- Carries the guide rails and belt drive of a dispensing robot's head, between two uprights.
- Datum: middle of the rail face; x along the travel, y up.
- Uprights: seats 12 mm wide behind the beam, their outer walls 465 mm apart. M6 threads at x ±226.5, y ±35; 5 mm dowels at x ±226.5, y 25.5.
- Rails: two, 12 mm wide and 440 mm long, at y ±35, with M3 screws every 25 mm.
- Pulley and idler, 22 mm across, at x ±187.5, y 0; they reach 7.5 mm behind the rail face. The belt's middle is 1.5 mm ahead of it.
- Motor: NEMA 23, behind the beam. Its 21 mm shaft allows 90 N at the tip; the belt pulls 160 N.
- Idler block: its keel, 12 mm wide, reaches through the beam from x -208.5 to -181.5 and moves 2 mm either way; M4 lock screw at x -206.5, y 15.5.
- Home switch: M3 at x -212.5, y -17 and -9; its cable leaves through the beam at x -205, y -13.
- Bumper blocks: M5 at x ±223, y ±6.5.
- Load: 8 N m of twist at mid-travel, from a tool 185 mm ahead.
- Indoors; 300 a year.

Straight rail seats and exact holes call for milling, from sawn 6061 flat bar. The bar is 100 mm high and 464.2 mm long, which leaves 0.4 mm at each upright. A channel 40 x 8 mm clears the wheels by 0.5 mm behind.

Thickness is settled by twist. At 15 mm, with 7 mm left under the channel, the torsion constant outside the motor's recess is about 51,000 mm⁴. Half of the 8 N m goes to each side over 220 mm, so the middle turns by 0.7 mrad and the tool sinks by about 0.12 mm. I accept that because it repeats.

The shaft limit puts the motor's face at most 90 x 21 / 160 = 11.8 mm from the belt's middle. A recess 5 mm deep in the back brings it to 11.5 mm. Lips 1.5 mm high outside the rails give each a shoulder to be pushed against. The idler's slot lets it move to tension the belt.

The part in FreeCAD (millimetres):

```python
"""X beam."""

import FreeCAD as App
import Part
from FreeCAD import Vector


def grid(us, vs):
    return [(u, v) for v in vs for u in us]


def pair(half, middle=0):
    return (middle - half, middle + half)


def row(count, pitch, middle=0):
    return [middle + (k - (count - 1) / 2) * pitch for k in range(count)]


UP = Vector(0, 0, 1)
DOWN = Vector(0, 0, -1)
PITCH = {3: 0.5, 4: 0.7, 5: 0.8, 6: 1, 8: 1.25}
CLEAR = {3: 3.4, 4: 4.5, 5: 5.5, 6: 6.6, 8: 9}  # ISO 273, medium
COUNTERSINK = 2.24  # ISO 10642 head, in diameters
DOWEL_SLIP = 5.03
LEAD_IN = 0.5
PLAY = 0.1
SHELL_T = 1.5
WIDTH = 490
SHELL_GAP = 3  # between the machine's frame and its sheet shell, at each side
FRAME_W = WIDTH - 2 * (SHELL_T + SHELL_GAP)
UPRIGHT_T = 20
UPRIGHT_SEAT = 12
UPRIGHT_X = FRAME_W / 2 - UPRIGHT_T / 2
TRAVEL = 300
OVERRUN = 2
REACH = TRAVEL / 2 + OVERRUN
RAIL = {15: dict(high=10, pitch=40), 12: dict(high=8, pitch=25)}  # MGN15 and MGN12 rails
BED_W, BED_T, CHANNEL_W, CHANNEL_D = 100, 15, 40, 8  # the beam's height and thickness, the channel's width and depth
RAIL_LIP = 1.5
X_BEAM_END = UPRIGHT_X - UPRIGHT_T / 2 + UPRIGHT_SEAT - 4 * PLAY
X_RAILS = pair(35)
X_RAIL_HOLES = row(18, RAIL[12]["pitch"])
CARRIAGE_L = 92
BUMPER_L = 20
END_BLOCK = (10, 23, 35)
END_SCREWS = grid([0], pair(6.5))
X_ENDS = grid(pair(REACH + (CARRIAGE_L + END_BLOCK[0]) / 2 + BUMPER_L), [0])
BEAM_BOLT_X, BEAM_DOWEL_Y = UPRIGHT_X - (UPRIGHT_T - UPRIGHT_SEAT) / 2, 25.5
BEAM_BOLTS, BEAM_DOWELS = grid(pair(BEAM_BOLT_X), X_RAILS), grid(pair(BEAM_BOLT_X), [BEAM_DOWEL_Y])
MOTOR_PILOT = 38.1
MOTOR_SCREWS = grid(pair(23.57), pair(23.57))
MOTOR_FACE, MOTOR_RECESS = -10, 58  # the belt pulls 11.5 from the face: 160 N there count as 88 N at the shaft's tip
PULLEY_AT, IDLER_AT = (187.5, 0), (-187.5, 0)  # belt of 270 teeth
KEEL_W = 12
KEEL_L = 15
TAKE_UP = 4
LOCK_SCREW = (-19, 15.5)
SENSOR_SCREWS = grid([-6.5], pair(4))
SENSOR_AT = (-206, -13)
SENSOR_WAY = (-205, -13)
SENSOR_WAY_D = 8.5


def on(way, level, points):
    """Places on the face that looks toward way, up or down."""
    return [(Vector(x, y, level), way) for x, y in points]


def around(centres, pattern, sign=1):
    return [(x + sign * u, y + sign * v) for x, y in centres for u, v in pattern]


def drill(places, d, depth):
    return [Part.makeCylinder(d / 2, depth, p, way * -1) for p, way in places]


def tap(places, d, depth):
    """A blind thread over a core hole three pitches deeper."""
    return drill(places, d, depth) + drill(places, d - PITCH[d], depth + 3 * PITCH[d])


def flare(places, r, mouth_r):
    """The 90 degree cones at the mouths of holes."""
    return [Part.makeCone(mouth_r, r, mouth_r - r, p, way * -1) for p, way in places]


def ream(places, d, depth):
    return drill(places, d, depth) + flare(places, d / 2, d / 2 + LEAD_IN)


def countersink(places, d, depth):
    return drill(places, CLEAR[d], depth) + flare(places, CLEAR[d] / 2, COUNTERSINK * d / 2)


def block(xs, ys, zs):
    size = [abs(b - a) for a, b in (xs, ys, zs)]
    return Part.makeBox(*size, Vector(min(xs), min(ys), min(zs)))


def slot(centre, separation, width):
    """A slot along x, from z = 0 down through the plate."""
    x, y = centre
    x0, x1 = pair(separation / 2, x)
    r = width / 2
    a, b = Vector(x0, y - r, 0), Vector(x1, y - r, 0)
    c, d = Vector(x1, y + r, 0), Vector(x0, y + r, 0)
    wire = Part.Wire([
        Part.LineSegment(a, b).toShape(),
        Part.Arc(b, Vector(x1 + r, y, 0), c).toShape(),
        Part.LineSegment(c, d).toShape(),
        Part.Arc(d, Vector(x0 - r, y, 0), a).toShape(),
    ])
    return Part.Face(wire).extrude(Vector(0, 0, -BED_T))


def drive_seats(pulley, idler, end_blocks):
    """What each axis plate has for its motor, idler block and end blocks."""
    web = BED_T - CHANNEL_D
    cuts = ream(on(DOWN, MOTOR_FACE, [pulley]), MOTOR_PILOT + PLAY, -MOTOR_FACE)  # NEMA 23 pilot
    cuts += drill(on(UP, 0, around([pulley], MOTOR_SCREWS)), 4, BED_T)
    cuts += [slot(p, KEEL_L + TAKE_UP, KEEL_W + PLAY) for p in around([idler], [(-KEEL_L / 2, 0)])]
    cuts += drill(on(UP, -CHANNEL_D, around([idler], [LOCK_SCREW])), 4, web)
    cuts += countersink(on(DOWN, -BED_T, around(end_blocks, END_SCREWS)), 5, web)
    return cuts


def bed(end, seats, rail_holes, end_blocks):
    """seats: the width between the two rails' shoulders."""
    recess = pair(MOTOR_RECESS / 2, PULLEY_AT[0])
    over_motor = [(x, y) for x, y in rail_holes if recess[0] < x < recess[1]]
    body = block(pair(end), pair(BED_W / 2), (-BED_T, RAIL_LIP))
    body = body.cut(block(pair(end), pair(seats / 2), (0, RAIL_LIP)))
    body = body.cut(block(pair(end), pair(CHANNEL_W / 2), (-CHANNEL_D, 0)))
    body = body.cut(block(recess, pair(BED_W / 2), (-BED_T, MOTOR_FACE)))
    cuts = tap(on(UP, 0, [hole for hole in rail_holes if hole not in over_motor]), 3, 8)
    cuts += drill(on(UP, 0, over_motor + around([SENSOR_AT], SENSOR_SCREWS)), 3, BED_T)
    cuts += drive_seats(PULLEY_AT, IDLER_AT, end_blocks)
    cuts += drill(on(UP, 0, [SENSOR_WAY]), SENSOR_WAY_D, BED_T)
    return body.cut(cuts)


X_SEATS = 2 * X_RAILS[1] + 12

plate = bed(X_BEAM_END, X_SEATS, grid(X_RAIL_HOLES, X_RAILS), X_ENDS)
plate = plate.cut(
    drill(on(UP, 0, BEAM_BOLTS), CLEAR[6], BED_T)
    + ream(on(UP, 0, BEAM_DOWELS), DOWEL_SLIP, BED_T)
)

result = plate.removeSplitter()
Part.show(result)
```
